- Lid and hanger of a gas injector, under 8 kg. It spreads three gases from their lines to the injector's ends and seals the opening that the injector hangs in.
- Datum: centre of the injector, x lengthwise.
- Below: a ground top, 240 x 48 mm, with caps 36 mm wide at both ends. Gas holes of 4 mm: vapour at (-127.5, 0), nitrogen at (-127.5, ±9.5), ozone at (132, ±9.5). Dowels of 3 mm at (-80, -18) and (80, 18).
- Seat: flat from the opening's edge, 278 x 50 mm with corners of 8 mm radius, out to 304 x 64 mm. M4 threads at x = ±148, y = -13 and 23.
- Above: 6.35 mm gas lines at (-20, 10) vapour, (52, -5) ozone, (15, -14) nitrogen. Probe tube of 4.76 mm at (-22, -18.5), over a 3.3 mm well.
- Water tubes of 6.35 mm pass through at (±110, ±20.8).
- Gas under 1 bar, near 70 °C. The two nitrogen streams should match.
- 120 a year.

Routing the gases inside the lid saves a nest of small pipes. Channels 4 mm wide and 3 mm deep are milled in the underside, which is then ground and brazed to the injector, so the metal between the channels does the sealing.

Nitrogen splits at (0, 2). One branch goes round the vapour port, and the two come out within 3 mm of each other in about 135 mm.

Thickness follows from the stack at each port: a 3.5 mm socket for the line, 1.5 mm of floor and the 3 mm channel make 8 mm. The blank is laser cut from 316L plate to 304 x 64 mm, to match the seat.

The O-ring groove is 4 mm wide and 2.3 mm deep for 3 mm cord, a squeeze of 23%. It starts 1 mm outside the opening. Small nubs on its outer wall pinch the cord, so the ring stays in while the injector is lowered. The 4.5 mm screw holes lie outside the ring and need no seals.

CAD program (CadQuery, mm):

```python
"""Injector cover. Carries the injector and its lines; channels in the ground underside lead each gas to its end cap."""

import math

import cadquery as cq

INJECTOR_SEAL = (284, 56, 11, 3, 4, 2.3)  # under the injector's cover
NUBS, NUB_R, NUB_PINCH = 4, 3, 0.3  # on each long side of a groove
BLOCK_L = 240
PAIR_Y = 9.5
GAS_D = 4
SLIP_D, SOCKET_H = 6.45, 3.5  # takes a quarter-inch tube
FEED_ROW = 7.5
RETURN_ROW = 12
DOWEL_D = 3
COVER_DOWELS = [(-80, -18), (80, 18)]
WELL_D = 3.3
COVER_L, COVER_W, COVER_R, COVER_T, CHANNEL_H = 304, 64, 10, 8, 3
SCREW_CLEAR = 4.5
SCREWS = [(x, y) for x in (-148, 148) for y in (-13, 23)]  # plumb under gaps between the lines; the injector's block and the walls welded to the seat keep the seal shut between them
PORT_D = 4.5
FEED_RISER_X, RETURN_RISER_X = -BLOCK_L / 2 - FEED_ROW, BLOCK_L / 2 + RETURN_ROW
VAPOUR_PORT, OZONE_PORT, SEPARATOR_PORT, PROBE_PORT = (-20, 10), (52, -5), (15, -14), (-22, -18.5)
PORTS = [VAPOUR_PORT, OZONE_PORT, SEPARATOR_PORT]
SPLIT = (0, 2)  # the separator's branches are equally long from here
CHANNELS = [[VAPOUR_PORT, (-30, 0), (FEED_RISER_X, 0)],
            [SEPARATOR_PORT, SPLIT, (-6, -PAIR_Y), (FEED_RISER_X, -PAIR_Y)], [SPLIT, (-14, 18), (-26, 18), (-40, PAIR_Y), (FEED_RISER_X, PAIR_Y)],
            [OZONE_PORT, (60, 0), (RETURN_RISER_X, 0)], [(RETURN_RISER_X, -PAIR_Y), (RETURN_RISER_X, PAIR_Y)]]
COOL_X = 110
COOL_Y = 20.8
PURGE_HOLE = 4.8


def rounded_plate(length, width, radius, height):
    return cq.Workplane("XY").rect(length, width).extrude(height).edges("|Z").fillet(radius)


def channel(a, b):
    (ax, ay), (bx, by) = a, b
    return (
        cq.Workplane("XY")
        .center((ax + bx) / 2, (ay + by) / 2)
        .slot2D(math.dist(a, b) + GAS_D, GAS_D, math.degrees(math.atan2(by - ay, bx - ax)))
        .extrude(CHANNEL_H)
    )


def ring_groove(seal):
    """It faces down: nubs on the outer wall pinch the cord and keep it in."""
    length, width, radius, cord, groove, depth = seal
    nubs = (
        cq.Workplane("XY")
        .rarray(length / (NUBS + 1), width - groove + 2 * (cord - NUB_PINCH + NUB_R), NUBS, 2)
        .circle(NUB_R)
        .extrude(depth)
    )
    return (
        rounded_plate(length + groove, width + groove, radius + groove / 2, depth)
        .cut(rounded_plate(length - groove, width - groove, radius - groove / 2, depth))
        .cut(nubs)
    )


machined = True

cover = rounded_plate(COVER_L, COVER_W, COVER_R, COVER_T)
if machined:
    for corners in CHANNELS:
        for a, b in zip(corners, corners[1:]):
            cover = cover.cut(channel(a, b))
    cover = cover.cut(ring_groove(INJECTOR_SEAL))
    cover = (
        cover.faces(">Z").workplane(origin=(0, 0, COVER_T))
        .pushPoints(PORTS).cboreHole(PORT_D, SLIP_D, SOCKET_H)
        .pushPoints([PROBE_PORT]).cboreHole(WELL_D, PURGE_HOLE, SOCKET_H)
        .rarray(2 * COOL_X, 2 * COOL_Y, 2, 2).hole(SLIP_D)
        .pushPoints(COVER_DOWELS).hole(DOWEL_D)
        .pushPoints(SCREWS).hole(SCREW_CLEAR)
    )

result = cover
```
